Two air pipes cross a machine side by side and have hoses fitted to their ends. Something must hold them down on a support bar so that the hoses can't work the joints loose.

The pipes are steel, 17.2 mm outside, with their centres 50 mm apart. They lie on a flat bar 30 mm wide that runs across beneath both. Midway between the pipes that bar has a tapped M6 hole, 10 mm deep, and an M6 x 35 screw is to be used. Both pipes must be gripped equally, and it must be possible to lift them out after undoing the screw. Assume the fitter may pull the screw up to 5 kN. Twenty a year are wanted.

One screw between two equal pipes calls for a plain bridge. The cleat is a 76 mm length of 30 x 10 mm S235 flat bar with a 6.6 mm hole in the middle. Because the hole is central, both pipes get half the force. The ends reach 4.4 mm past the pipes, so the line of contact is well inside the bar.

Thickness follows from an eager fitter. With 5 kN in the screw, each pipe pushes back 2.5 kN at 25 mm: 62.5 N m. Across the hole, 23.4 mm of width is left, with a modulus of 390 mm3, which gives 160 MPa. That is below the 235 MPa yield.

The screw passes 10 mm of cleat and 17.2 mm of pipe, which leaves 7.8 mm in the thread. Grooves for the pipes would add milling for little gain.

CAD program (CadQuery, mm):

```python
"""Pipe cleat."""

import cadquery as cq

PLATE_T = 10
PIPE_STAY_W = 30
CLEAT_L = 76

result = (
    cq.Workplane("YZ")
    .rect(CLEAT_L, PIPE_STAY_W)
    .circle(6.6 / 2)
    .extrude(PLATE_T / 2, both=True)
)
```
